This part closes the output side of a worm gearbox, holds one bearing of the hollow output shaft and gives the machine a mounting face. All heights count outward from the case's joint face. The case has an 86 mm bore that starts at -7, an 87.4 mm mouth above it, eight M5 threads on 96 mm (first at 22.5 degrees), and four pockets 19 mm wide and 7 deep on 85 mm at 45 degrees. The bearing, 68 x 15 mm, lies from -14 to +1 with a 0.5 mm shim outside it; a 62 x 7 mm shaft seal ends at +10.5. The machine needs a face at +8.5, a 70 h8 spigot up to +11, and four M8 threads, 12 deep, on 85 mm at 45 degrees. The bearing pushes sideways with up to 4.3 kN, and 80 N m passes through the face. Oil must stay in; 4,000 are needed a year.

The M8 threads decide the shape. They reach from +8.5 down to -3.5, while the plate on the case is only 3 mm thick. So four 13 mm bosses hang 6.5 mm into the case's pockets. The 14 mm drillings stop 1 mm short of the boss ends and stay blind, provided that the drill is flat-ended: an ordinary point would reach 2 mm further and break through.

At 4,000 a year I die-cast it in A380 and turn both sides. The bosses keep a turning tool off the joint face, so its four seats between them are milled with a 12 mm cutter. The bearing load on its seat is 4,300 / (68 x 15) = 4.2 MPa, which aluminium carries easily. Pockets behind the seat keep its wall at 2.4 to 3.1 mm.

An 85.96 mm spigot centres the cover in the 86 mm bore. It carries a groove for a 2 mm O-ring, 1.6 mm deep, so the cord is squeezed by a fifth. Eight 5.5 mm holes take the screws. The 80 N m puts only 80 / 0.048 / 8 = 210 N across each.

The model, in CadQuery:

```python
"""Cover."""

from math import atan2, cos, degrees, hypot, radians, sin, tan
import cadquery as cq

DIAGONALS = (45, 135, 225, 315)
STOCK = 0.5
PLAY = 0.04
LEAD_IN, LEAD_ANGLE = 0.6, 30  # cones that seals, O-rings and press fits enter by
CLEAR = {4: 4.5, 5: 5.5, 6: 6.6, 10: 12}
PITCH = {4: 0.7, 5: 0.8, 6: 1, 8: 1.25}
B6008 = (40, 68, 15)
OUT_SEAL = (40, 62, 7)
GLAND_DEPTH = 1.6
GLAND_WIDTH = 2.7
SHIM = 0.5
SIDE_FACE, SPIGOT_D, SPIGOT_END, SIDE_PCD, SIDE_TAP = 43.5, 70, 46, 85, 12
ROOM_D = 86
OUT_BEARING = 21
SIDE_CORE = 6.4
COVER_CORE = 13
OUT_SHOULDER = OUT_BEARING + B6008[2]
COVER_SEAT = 35
COVER_D = 106
COVER_T = 3
COVER_PCD = 96
COVER_GLAND = -11
SIDE_BOSS_D = 13
SIDE_BOSS_L = 6.5
SIDE_DRILL = 14
SEAT_R = 49.2
SEAT_W = 12
SEAT_ARC = 31


def polar(radius, angle):
    return radius * cos(radians(angle)), radius * sin(radians(angle))


def bolt_circle(diameter, angles=DIAGONALS):
    return [polar(diameter / 2, a) for a in angles]


def lean(depth, angle):
    return depth * tan(radians(angle))


def solid(outline):
    return [(0, outline[0][1]), *outline, (0, outline[-1][1])]


def turned(points):
    """Revolves a half section (radius, height) about the upright axis."""
    return cq.Workplane("XZ").polyline(points).close().revolve(360, (0, 0, 0), (0, 1, 0))


def ring(bore, outside, z0, z1):
    return turned([(bore / 2, z0), (outside / 2, z0), (outside / 2, z1), (bore / 2, z1)])


def lead_in(bore, z, way):
    """The cone at the mouth of a bore that runs from z upward (1) or downward (-1)."""
    return turned(solid([(bore / 2 + LEAD_IN, z), (bore / 2 - LEAD_IN, z + way * lean(2 * LEAD_IN, 90 - LEAD_ANGLE))]))


def pins(places, z, diameter, length, taper=0):
    """Round bosses or drills that start at z and run up, or down if the length is negative."""
    return cq.Workplane("XY", origin=(0, 0, z)).pushPoints(places).circle(diameter / 2).extrude(length, taper=taper)


def sectors(inner, outer, angles, corner=2):
    """Rounded trapezoids between two (radius, half width), one at each angle."""
    start = (inner[0], -inner[1])
    sector = cq.Sketch().polygon([start, (outer[0], -outer[1]), outer, inner, start]).vertices().fillet(corner)
    return [sector.moved(cq.Location((0, 0, 0), (0, 0, 1), a)) for a in angles]


def arc_slot(plane, radius, width, arc):
    """Draws a curved slot with round ends, its centre line reaching arc degrees to either side of +x."""
    inner, outer = radius - width / 2, radius + width / 2
    tip, tip_arc = hypot(radius, width / 2), arc + degrees(atan2(width / 2, radius))
    return (
        plane.moveTo(*polar(outer, -arc))
        .threePointArc((outer, 0), polar(outer, arc))
        .threePointArc(polar(tip, tip_arc), polar(inner, arc))
        .threePointArc((inner, 0), polar(inner, -arc))
        .threePointArc(polar(tip, -tip_arc), polar(outer, -arc))
        .close()
    )


def cut_quarters(body, tool):
    """Cuts the tool at each quarter turn."""
    for a in range(0, 360, 90):
        body = body.cut(tool.rotate((0, 0, 0), (0, 0, 1), a))
    return body


COVER_SCREWS = bolt_circle(COVER_PCD, [22.5 + 45 * k for k in range(8)])
COVER_FACE, COVER_END, COVER_LIP, COVER_SHOULDER = (z - COVER_SEAT for z in (SIDE_FACE, SPIGOT_END, OUT_BEARING, OUT_SHOULDER + SHIM))
COVER_SPIGOT = [(ROOM_D / 2 - 0.6, COVER_LIP), ((ROOM_D - PLAY) / 2, COVER_LIP + 1.5), ((ROOM_D - PLAY) / 2, -SIDE_BOSS_L), (COVER_D / 2 + 1, -SIDE_BOSS_L)]


def cover_casting():
    lip, end, shoulder = COVER_LIP - STOCK, COVER_END + STOCK, COVER_SHOULDER - STOCK
    top = COVER_FACE + STOCK
    plane = cq.Workplane("XY", origin=(0, 0, top))
    body = turned([(33.6, lip), (36.4, lip), (36.6, lip + 4), (40, lip + 4), (40.2, lip), (43.3, lip), (43.7, -STOCK), (COVER_D / 2, -STOCK),
                   (COVER_D / 2 - 0.1, COVER_T), (42, COVER_T), (41.5, top), (35.7, top), (35.5, end), (30.6, end), (30.2, shoulder), (33.2, shoulder)])
    body = (
        body
        .union(plane.placeSketch(*sectors((37, 15), (50.5, 8), DIAGONALS)).extrude(-6.5, taper=-3))
        .union(plane.placeSketch(*sectors((37, 11.5), (51, 4.5), range(0, 360, 90))).extrude(-6.5, taper=-3))
        .cut(plane.placeSketch(*sectors((37.5, 9), (48.5, 3), range(0, 360, 90), 1)).extrude(-5.5, taper=5))
        .union(pins(bolt_circle(SIDE_PCD), -SIDE_BOSS_L - STOCK, SIDE_BOSS_D, SIDE_BOSS_L + STOCK, taper=-2))
    )
    # pockets round the bearing seat
    mouth = arc_slot(cq.Workplane("XY", origin=(0, 0, lip + 4)), 38.3, 3.2, 32)
    pocket = arc_slot(mouth.workplane(offset=12), 38.3, 3.2 - 2 * lean(12, 2), 32).loft(ruled=True)
    body = cut_quarters(body, pocket)
    # tapered holes that the die leaves
    return body.cut(pins(bolt_circle(SIDE_PCD), top, SIDE_CORE, -COVER_CORE, taper=2))


cover = cover_casting().intersect(
    turned(solid([*COVER_SPIGOT, (COVER_D / 2 + 1, COVER_FACE), (SPIGOT_D / 2, COVER_FACE), (SPIGOT_D / 2, COVER_END)]))
)
cover = cut_quarters(cover, arc_slot(cq.Workplane("XY"), SEAT_R, SEAT_W, SEAT_ARC).extrude(-SIDE_BOSS_L))
cover = (
    cover
    .cut(lead_in(OUT_SEAL[1], COVER_END, -1))
    .cut(ring(0, B6008[1], COVER_LIP, COVER_SHOULDER))
    .cut(ring(0, OUT_SEAL[1], COVER_LIP, COVER_END))
    .cut(ring(ROOM_D - 2 * GLAND_DEPTH, COVER_D, COVER_GLAND, COVER_GLAND + GLAND_WIDTH))
    .cut(pins(COVER_SCREWS, 0, CLEAR[5], COVER_T))
    .cut(pins(bolt_circle(SIDE_PCD), COVER_FACE, 8, -SIDE_TAP))
    .cut(pins(bolt_circle(SIDE_PCD), COVER_FACE, 8 - PITCH[8], -SIDE_DRILL))
)

result = cover
```
